Welding wire leaves its spool through a metal coupling on top of a steel bracket. The wire is at welding voltage and the bracket is earthed, so the coupling needs a carrier that keeps the two apart.

- Bracket: a shelf 5 mm thick, which slopes 14 degrees, with a hole of 28 mm, the origin. Holes of 5.5 mm lie 32 mm to each side of it. The shelf is flat for 45 mm to each side and 22 mm to front and back.
- Coupling: an M12 thread passes down through the carrier and the shelf's hole. A hexagon of 21 mm across flats bears on top, and a nut of 18 mm across flats underneath. The thread is 30 mm long and the nut 11 mm high.
- Load: the tug of a moving conduit, some tens of newtons from any side.
- Indoors, with spatter and dust. One per robot, 400 a year.

Insulation comes first, so the carrier is plastic. Acetal is stiff, takes up little water and mills cleanly from 10 mm plate. At 400 a year a rectangle with three holes doesn't need a mould.

The block is 82 x 36 x 10 mm and lies on the shelf across the 28 mm hole. The coupling sits in a 12.5 mm hole in the middle, clamped between its hexagon and its nut. The nut hangs in the shelf's hole with 3.6 mm of air between its corners and the steel. The path along the block's underside is just as short, and it is the shortest over the plastic. Play in the holes can take 0.75 mm of it, which leaves over 2.8 mm; about 2.4 mm is enough in a dusty shop for a welder's no-load voltage of up to 113 V.

Two 5.5 mm holes, 64 mm apart, take the screws to the shelf. These are earthed, so their distance matters too: about 15 mm of surface lies between a 9.5 mm screw head and the hexagon's nearest corner. The 9 mm of plastic outside each screw's centre keeps the ends from splitting when the conduit tugs.

The part in CadQuery (millimetres):

```python
"""Conduit block."""

import cadquery as cq

CLEAR = {5: 5.5}

GUIDE = (82, 36, 10)
GUIDE_SCREWS = 64
GUIDE_BORE = 12.5

result = (
    cq.Workplane("XY")
    .box(*GUIDE, centered=(True, True, False))
    .faces(">Z")
    .workplane(origin=(0, 0, GUIDE[2]))
    .hole(GUIDE_BORE)
    .faces(">Z")
    .workplane(origin=(0, 0, GUIDE[2]))
    .pushPoints([(-GUIDE_SCREWS / 2, 0), (GUIDE_SCREWS / 2, 0)])
    .hole(CLEAR[5])
)
```
